Please design the lid over the gear deck of a robot's wheel module. It keeps out hands and fluff, and a hand may lean on it. Datum: steering axis, deck's top face.

The deck is a rounded triangle: R41.55 about the datum, R31.75 about (9.8, 92.3) and (-92.3, -9.8). #10-32 socket screws enter threads below it at (-92.3, -32) and (32, 92.3). Holes of 13.2 mm, free 1.6 mm deep, lie at (-60.7, 14.8) and (-10, 57.5). Screw heads up to 3.8 mm high reach 29.4 mm from both R31.75 centres.

An encoder 12 mm high stands on the datum. Its 3 mm metal guard, top at 16.5 mm, must show flush through the roof: a teardrop 42 mm wide, from 23.4 mm behind the datum to 19.2 mm in front, toward (1, -1). A 3.4 mm cable leaves at the back, 4.5 mm off the middle toward (1, 1); its bend rises to 8.4 mm. Expect grease. 1,000 a year.

The lid must clear the screw heads, leave the guard flush and bear a hand. Glass-filled nylon stands the grease, and 1,000 a year should carry a mould.

The mould opens straight up without slides: walls have 1° of draft, and the cable's notch is open at the foot. The wall is 1.8 mm, which leaves 0.5 mm to the screw heads. The roof's underside is at 14.7 mm, 2.7 mm over the encoder, and its opening clears the guard by 0.4 mm.

Two hollow posts, 12.7 mm across, prop the wide roof. They reach 1 mm into the deck's holes with 0.25 mm of play all round, so they also locate the lid. Crossed ribs run down beside them to 0.3 mm over the deck, and rest on it when a hand presses the roof.

The screws sit in 9.5 mm wells on seats 3.5 mm over the deck, so their heads are sunk. Ribs tie these wells to the side walls. A 45° rim, blended into the wall, takes away the sharp upper edge.

The part in CadQuery (millimetres):

```python
"""Top cover."""

import math
import cadquery as cq

INCH = 25.4
BREAK = 0.4  # lead-in on the posts' feet


def polar(r, angle, about=(0, 0)):
    return about[0] + r * math.cos(math.radians(angle)), about[1] + r * math.sin(math.radians(angle))


def heading(a, b):
    return math.degrees(math.atan2(b[1] - a[1], b[0] - a[0]))


def twin(p):
    """The same place, mirrored across the line from the datum toward (1, -1)."""
    return -p[1], -p[0]


CORNER_NORMAL = (1, 1, 0)  # of the upright plane through the datum toward (1, -1)


def between(motor, from_column, from_motor, side):
    """A gear shaft's place, from its two centre distances."""
    far = math.hypot(*motor)
    swing = math.degrees(math.acos((far ** 2 + from_column ** 2 - from_motor ** 2) / (2 * far * from_column)))
    return polar(from_column, heading((0, 0), motor) + side * swing)


CLEAR10 = 5.2
GUARD_SPACER_L = 13.5
GUARD_T = 3
TOP_COVER_H = GUARD_SPACER_L + GUARD_T
MODULE = 1.25
STEER_TEETH = 14
BIG_TEETH = 50


def centres(a, b):
    return MODULE * (a + b) / 2


BELT_CENTRES = 58.4
NOSE_R, END_R, MOTOR_OUT = 41.55, 1.25 * INCH, 92.3
END_AT = (-MOTOR_OUT, END_R - NOSE_R)
INBOARD = (END_AT[0] - END_AT[1]) / math.sqrt(2) - END_R
STEER_AT = twin(END_AT)
IDLER_AT = between(END_AT, centres(BIG_TEETH, BIG_TEETH), centres(STEER_TEETH, BIG_TEETH), -1)
SHAFT_AT = between(STEER_AT, BELT_CENTRES, centres(STEER_TEETH, BIG_TEETH), 1)
FORK_TURN = -45  # the encoder guard's tip points toward (1, -1)
WALL, RIB_T, COVER_GAP = 1.8, 1.3, 0.3  # the gap is between the posts' ribs and the deck
DRAFT, DEEP_DRAFT, SHUT_DRAFT = 1, 0.6, 3  # on walls, in deep pockets, and where the mould's halves shut on each other
ROOT_R = 1  # in the inside corners of mouldings, and half of it at ribs
BEVEL_RIM, RIM_BLEND = 10.1, 8
COVER_POST_D, COVER_POST_IN, GUSSET_R = 12.7, 1, (9, 12)  # two posts prop the roof, and locate it in the holes over the bearings
COVER_SCREW = (-MOTOR_OUT, -32)
COVER_SCREWS = [COVER_SCREW, twin(COVER_SCREW)]
COVER_COUNTERBORE, COVER_SEAT = 9.5, 3.5
ENCODER_CABLE_D = 3.4
ENCODER_CABLE_V = 4.5
CABLE_NOTCH_H = 9.5
GUARD_SCREWS = [(-2.4, -17.2), (-2.4, 17.2), (15, 0)]
GUARD_R = 21
GUARD_TIP_R = 4.2


def wrap(*circles):
    """The outline round circles (x, y, r), given anticlockwise."""
    ways = [heading(a, b) - math.degrees(math.acos((a[2] - b[2]) / math.dist(a[:2], b[:2]))) for a, b in zip(circles, circles[1:] + circles[:1])]
    outline = cq.Workplane("XY").moveTo(*polar(circles[0][2], ways[-1], circles[0]))
    for k, c in enumerate(circles):
        sweep, after = (ways[k] - ways[k - 1]) % 360, circles[(k + 1) % len(circles)]
        outline = outline.threePointArc(polar(c[2], ways[k - 1] + sweep / 2, c), polar(c[2], ways[k], c))
        if k < len(circles) - 1:
            outline = outline.lineTo(*polar(after[2], ways[k], after))
    return outline.close()


def deck_outline(nose=NOSE_R, inset=0):
    """The rounded triangle of the deck and the lid."""
    return wrap((0, 0, nose - inset), (*STEER_AT, END_R - inset), (*END_AT, END_R - inset))


def guard_outline(z, grow=0):
    """The encoder guard's teardrop at z, before it is turned: u runs toward its tip, v across."""
    (u, v), tip = GUARD_SCREWS[1], GUARD_SCREWS[2]
    r, tip_r = GUARD_R - v + grow, GUARD_TIP_R + grow
    way = heading((u, -v), tip) - math.degrees(math.acos((r - tip_r) / math.dist((u, -v), tip)))
    return (
        cq.Workplane("XY", origin=(0, 0, z))
        .moveTo(*polar(r, way, (u, -v)))
        .lineTo(*polar(tip_r, way, tip))
        .threePointArc((tip[0] + tip_r, tip[1]), polar(tip_r, -way, tip))
        .lineTo(*polar(r, -way, (u, v)))
        .threePointArc(polar(r, (90 - way) / 2, (u, v)), (u, v + r))
        .threePointArc((u - GUARD_R - grow, 0), (u, -v - r))
        .threePointArc(polar(r, (way - 90) / 2, (u, -v)), polar(r, way, (u, -v)))
        .close()
    )


def lean(height, angle=DRAFT):
    return height * math.tan(math.radians(angle))


def cones(places, d, z0, z1, angle=DRAFT):
    """Bosses or cored holes, d across at z0 and narrowing toward z1."""
    (low, r_low), (high, r_high) = sorted([(z0, d / 2), (z1, d / 2 - lean(abs(z1 - z0), angle))])
    return cq.Workplane("XY").newObject([cq.Solid.makeCone(r_low, r_high, high - low, cq.Vector(x, y, low)) for x, y in places])


def round_screws(d, floor):
    """A filter for the edges above the floor that lie on the cover screws' cones, d across at the top."""
    def on_cone(p):
        return p.z > floor and any(abs(math.dist((p.x, p.y), at) + lean(TOP_COVER_H - p.z) - d / 2) < 0.01 for at in COVER_SCREWS)

    return lambda e: all(on_cone(e.positionAt(t)) for t in (0, 0.5, 1))


def boss_ties(width, z0, z1):
    """The ribs from the cover screws' bosses to the side walls."""
    x, y = COVER_SCREW
    wall = -NOSE_R - WALL
    return (
        cq.Workplane("XY", origin=(x, (y + wall) / 2, z0))
        .rect(width, y - wall)
        .extrude(z1 - z0, taper=DEEP_DRAFT)
        .mirror(CORNER_NORMAL, (0, 0, 0), union=True)
    )


def dome(inset):
    """The top cover's body: upright, then blended into a 45 degree rim."""
    height, slope = TOP_COVER_H - inset, BEVEL_RIM - inset * (2 - math.sqrt(2))
    return (
        deck_outline(inset=inset)
        .extrude(height, taper=DRAFT)
        .edges(">Z").chamfer(slope)
        .edges(">>Z[2]").fillet(RIM_BLEND - inset)
    )


def cable_notch():
    """The encoder cable's way out"""
    half_w = ENCODER_CABLE_D / 2 + 1.2
    return (
        cq.Workplane("XY")
        .center(INBOARD + 1, ENCODER_CABLE_V)
        .rect(16, 2 * half_w)
        .extrude(CABLE_NOTCH_H, taper=SHUT_DRAFT)
        .rotate((0, 0, 0), (0, 0, 1), FORK_TURN)
    )


def cover_post():
    roof, r = TOP_COVER_H - WALL, COVER_POST_D / 2
    grow = lean(roof + COVER_POST_IN, DEEP_DRAFT)
    gusset = (
        cq.Workplane("XY", origin=(0, 0, COVER_GAP))
        .rect(2 * GUSSET_R[0], RIB_T - 2 * grow)
        .workplane(offset=roof - COVER_GAP)
        .rect(2 * GUSSET_R[1], RIB_T)
        .loft(ruled=True)
    )
    column = (
        cq.Workplane("XZ")
        .polyline([
            (0, -COVER_POST_IN),
            (r - BREAK, -COVER_POST_IN),
            (r + lean(BREAK, DEEP_DRAFT), BREAK - COVER_POST_IN),
            (r + grow, roof),
            (0, roof),
        ])
        .close()
        .revolve(360, (0, 0), (0, 1))
    )
    return (
        gusset
        .union(gusset.rotate((0, 0, 0), (0, 0, 1), 90))
        .union(column)
        .cut(cones([(0, 0)], COVER_POST_D - 2 * (RIB_T - 2 * grow), -COVER_POST_IN, roof, DEEP_DRAFT))
    )


roof = TOP_COVER_H - WALL


def at_post_root(e):
    """Whether an edge lies on the roof's underside, at one of the posts."""
    middle = e.positionAt(0.5)
    return all(abs(e.positionAt(t).z - roof) < 1e-3 for t in (0, 0.5, 1)) and any(
        math.dist((middle.x, middle.y), at) < GUSSET_R[1] + 1 for at in (IDLER_AT, SHAFT_AT)
    )


room = (
    dome(WALL)
    .edges(">Z").fillet(ROOT_R)
    .cut(cones(COVER_SCREWS, COVER_COUNTERBORE + 2 * RIB_T, TOP_COVER_H, 0))
)
room = (
    room.edges().filter(round_screws(COVER_COUNTERBORE + 2 * RIB_T, 1)).fillet(ROOT_R / 2)
    .cut(boss_ties(RIB_T + 0.3, TOP_COVER_H, 0))
)

post = cover_post()
cover = (
    dome(0)
    .cut(room)
    .union(post.translate((*IDLER_AT, 0)))
    .union(post.translate((*SHAFT_AT, 0)))
)
cover = (
    cover.edges().filter(at_post_root).fillet(ROOT_R / 2)
    .cut(cones(COVER_SCREWS, COVER_COUNTERBORE, TOP_COVER_H, COVER_SEAT))
)
cover = (
    cover.edges().filter(round_screws(COVER_COUNTERBORE, COVER_SEAT + 1)).fillet(0.6)
    .cut(cones(COVER_SCREWS, CLEAR10 + 0.4, 0, COVER_SEAT))
    .cut(guard_outline(roof, 0.4).extrude(WALL, taper=DRAFT).rotate((0, 0, 0), (0, 0, 1), FORK_TURN))
    .cut(cable_notch())
)

result = cover
```
